A robot's aluminium forearm rolls ±180° on a hollow gear unit. This part joins the two and carries the joint's weather seal. The datum is the gear unit's output face, positive toward the forearm.

- Output: a disc 115 mm across with sixteen M5 threads on a 100 mm circle, and a 6 mm pin hole 42 mm off the axis, at an angle midway between two threads.
- Forearm: its seat lies at 19 mm, at the bottom of a 125 mm bore 5 mm deep. It has eight 9 mm holes on a 58 mm circle, and a matching 6 mm pin hole, at an angle midway between two of them.
- A 125 × 145 × 10 mm lip seal runs on the part from 2 to 12 mm.
- A cable sleeve with a 28 mm bore ends in a rim 44 mm across and 3 mm thick, trapped at the output face.
- Peak torque is 280 Nm and standing tilt about 220 Nm.
- Grease is inside and coolant outside.
- 500 are needed a year.

A lip seal would wear a track in an aluminium forearm, so this steel ring gives it a ground one. I turn it from a 42CrMo4 blank already tempered to 30 HRC, then drill it and grind the 125 mm rim.

A skirt 3 mm deep fits over the output disc and centres the ring. The same rim centres the forearm. A corner step of 2.6 × 1.6 mm at the forearm's end holds an O-ring against coolant.

Sixteen M5 screws go in first, with their heads sunk 6 mm so that the forearm seats flat. Eight M8 threads, cut through the full 19 mm, then take the forearm. At 20 kN each, friction carries 8 × 20,000 × 0.15 × 0.029 = 700 Nm, against 280. The 6 mm reamed hole takes a pin at each end, only for clocking.

A recess 44 mm across and 3 mm deep traps the sleeve's rim, and the 28 mm bore continues the cable way.

The model, in OpenSCAD:

```openscad
// A4 hub.

$fn = 96;

LEAD_IN = 0.5;
GROOVE_DEPTH = 1.6;
GROOVE_WIDTH = 2.6;
CLEARANCE = 5.5;  // M5
COUNTERBORE = 10;
COUNTERBORE_DEPTH = 6;

// hat type: the circular spline is the output
WAVE_32_OUTPUT = 115;
WAVE_32_PCD = 100;
WAVE_32_SCREWS = 16;
WAVE_32_START = 11.25;
WAVE_32_DOWEL = 6;
WAVE_32_DOWEL_AT = [42, 0];

HUB_PILOT = 3;
NECK_SEAL_BORE = 125;
SLEEVE_BORE = 28;

// the steel hub between the A4 unit and the forearm
HUB_T = 19;
HUB_PCD = 58;
HUB_SCREW = 8;
HUB_SCREWS = 8;

SLEEVE_RIM = 22;
SLEEVE_RIM_DEPTH = 3;
HUB_R = NECK_SEAL_BORE / 2;
EDGE = 0.3;      // small chamfers
HUB_LEAD_IN = 1; // chamfer at the foot of the seal's seat
eps = 0.01;

module on_circle(pcd, count, start = 0) {
    for (k = [0 : count - 1])
        rotate(start + 360 * k / count)
            translate([pcd / 2, 0, 0])
                children();
}

module through_hole(d) {
    translate([0, 0, -eps])
        cylinder(d = d, h = HUB_T + 2 * eps);
}

module counterbored_hole() {
    through_hole(CLEARANCE);
    translate([0, 0, HUB_T - COUNTERBORE_DEPTH])
        cylinder(d = COUNTERBORE, h = COUNTERBORE_DEPTH + eps);
}

module hub_profile() {
    bore_r = SLEEVE_BORE / 2;
    pilot_r = WAVE_32_OUTPUT / 2;
    groove_z = HUB_T - GROOVE_DEPTH;
    polygon([
        [bore_r, SLEEVE_RIM_DEPTH],
        [SLEEVE_RIM, SLEEVE_RIM_DEPTH],
        [SLEEVE_RIM, EDGE],
        [SLEEVE_RIM + EDGE, 0],
        [pilot_r, 0],
        [pilot_r, -HUB_PILOT + LEAD_IN],
        [pilot_r + LEAD_IN, -HUB_PILOT],
        [HUB_R - HUB_LEAD_IN, -HUB_PILOT],
        [HUB_R, -HUB_PILOT + HUB_LEAD_IN],
        [HUB_R, groove_z - EDGE],
        [HUB_R - EDGE, groove_z],
        [HUB_R - GROOVE_WIDTH, groove_z],
        [HUB_R - GROOVE_WIDTH, HUB_T],
        [bore_r + LEAD_IN, HUB_T],
        [bore_r, HUB_T - LEAD_IN]
    ]);
}

difference() {
    rotate_extrude($fn = 360)
        hub_profile();

    // screws
    on_circle(WAVE_32_PCD, WAVE_32_SCREWS, WAVE_32_START)
        counterbored_hole();

    // forearm
    on_circle(HUB_PCD, HUB_SCREWS, 22.5)
        through_hole(HUB_SCREW);

    // dowel
    translate(WAVE_32_DOWEL_AT)
        through_hole(WAVE_32_DOWEL);
}
```
